This end piece of a 57 mm square servo motor carries the front shaft bearing and bolts the motor to a machine with a 38.1 mm locating bore and four M5 screws on a 47.14 mm square. Measured rearward from the mounting face, the motor's body starts at 7 mm, with a 49.4 mm bore and four M4 tapped holes at 47.8 x 31.6 mm; the 10 x 22 x 6 bearing sits from 4.8 to 10.8 mm, clamped from the front by a ring threaded M23 x 0.75 and touchable only outside 18.6 mm diameter; the winding's insulation reaches forward to 13 mm, and to 10.5 mm near the body's bore. The bearing brings 110 N sideways and up to 119 N along the axis, the motor reacts 2.5 N m, nothing but the pilot may stand proud of the mounting face, and 1,000 are needed a year.

The bearing has to run true to the machine's locating bore, so the pilot, bearing seat and thread are turned in one chucking from 6061-T6 bar. The back is turned next, then the square and its holes are milled. At 1,000 a year that needs no tool of its own.

The plate is 7 mm thick, which fills the space in front of the body. M4 heads, 4 mm high, sink into 4.3 mm counterbores and leave 2.7 mm of metal under them. Between counterbore and M5 hole 1.4 mm remains.

Behind the plate a 49.37 mm spigot centres the body. It is 3 mm long and stops 0.5 mm short of the insulation. A 27 mm boss carries the bearing's shoulder back to 12.5 mm, still short of the insulation. The shoulder's bore is 19 mm, so it touches only the outer ring. A relief 1.5 mm wide between thread and seat lets the threading tool run out.

CAD program (FreeCAD, mm):

```python
"""Front flange."""

import FreeCAD as App
import Part
from FreeCAD import Vector

frame = 57
corner_r = 4
edge_break = 0.7
hole_break = 0.15
lead_in = 0.3
flange_t = 7
spigot_l = 3
spigot_play = 0.03
boss_d = 27
bolt_square = 47.14
mount_hole_d = 5.1
pilot_d = 38.1
pilot_h = 1.9
pilot_break = 0.4
pilot_root_r = 0.2
flange_screw_span = (47.8, 31.6)
screw_hole_d = 4.5
counterbore_d = 7.6
counterbore_h = 4.3
front_bore_d = 49.4
front_bearing = (10, 22, 6, 13.8)  # 6900
seat_d = front_bearing[1]
retainer_d = 23  # M23 x 0.75
retainer_l = 6
retainer_y = -1.2
mouth_d = 24.3
relief_d = 23.3
relief_l = 1.5
shoulder_d = 19
front_bearing_y = retainer_y + retainer_l
front_shoulder_y = front_bearing_y + front_bearing[2]
front_boss_y = 12.5


def corners_of(w, h):
    return [(sx * w / 2, sy * h / 2) for sx, sy in ((1, 1), (-1, 1), (-1, -1), (1, -1))]


def chamfered(corners):
    """(diameter, z) points of a turned outline; a third number breaks that corner at 45 degrees."""
    points = []
    for k, (d, z, *size) in enumerate(corners):
        if not size:
            points.append((d, z))
            continue
        for other in (corners[k - 1], corners[(k + 1) % len(corners)]):
            way = Vector((other[0] - d) / 2, other[1] - z, 0).normalize() * size[0]
            points.append((d + 2 * way.x, z + way.y))
    return points


def turned(corners):
    points = [Vector(d / 2, 0, z) for d, z in chamfered(corners)]
    section = Part.Face(Part.makePolygon(points + points[:1]))
    return section.revolve(Vector(0, 0, 0), Vector(0, 0, 1), 360)


mount_holes = corners_of(bolt_square, bolt_square)
flange_screw_holes = corners_of(*flange_screw_span)
flange_pilot = [(mouth_d, -pilot_h), (pilot_d, -pilot_h, pilot_break), (pilot_d, 0)]
flange_back = [(shoulder_d, front_boss_y), (boss_d, front_boss_y, lead_in), (boss_d, flange_t + spigot_l),
               (front_bore_d - spigot_play, flange_t + spigot_l, lead_in), (front_bore_d - spigot_play, flange_t)]
mouth_l = (mouth_d - retainer_d) / 2
relief_y = front_bearing_y - lead_in - relief_l

flange = Part.makeBox(frame, frame, flange_t, Vector(-frame / 2, -frame / 2, 0))
flange = flange.makeFillet(corner_r, [e for e in flange.Edges if abs(e.CenterOfMass.z - flange_t / 2) < 1e-6])
flange = flange.makeChamfer(edge_break, [e for e in flange.Edges if abs(e.CenterOfMass.z) < 1e-6])

flange = flange.fuse(turned(flange_pilot + flange_back[::-1] + [(shoulder_d, -pilot_h)])).removeSplitter()
bore = turned([(0, -pilot_h), (mouth_d, -pilot_h), (retainer_d, mouth_l - pilot_h), (retainer_d, relief_y), (relief_d, relief_y),
               (relief_d, relief_y + relief_l), (seat_d, relief_y + relief_l, lead_in), (seat_d, front_shoulder_y),
               (shoulder_d, front_shoulder_y), (shoulder_d, front_boss_y), (0, front_boss_y)])
flange = flange.cut(bore).removeSplitter()

pilot_root = [e for e in flange.Edges
              if isinstance(e.Curve, Part.Circle)
              and abs(e.CenterOfMass.z) < 1e-6
              and abs(e.Curve.Radius - pilot_d / 2) < 1e-6]
flange = flange.makeFillet(pilot_root_r, pilot_root)

mount_hole = turned([(0, 0), (mount_hole_d + 2 * hole_break, 0), (mount_hole_d, hole_break),
                     (mount_hole_d, flange_t), (0, flange_t)])
screw_hole = turned([(0, 0), (counterbore_d + 2 * hole_break, 0), (counterbore_d, hole_break),
                     (counterbore_d, counterbore_h), (screw_hole_d, counterbore_h),
                     (screw_hole_d, flange_t), (0, flange_t)])
holes = [mount_hole.translated(Vector(x, y, 0)) for x, y in mount_holes]
holes += [screw_hole.translated(Vector(x, y, 0)) for x, y in flange_screw_holes]
flange = flange.cut(holes)

result = flange
Part.show(result)
```
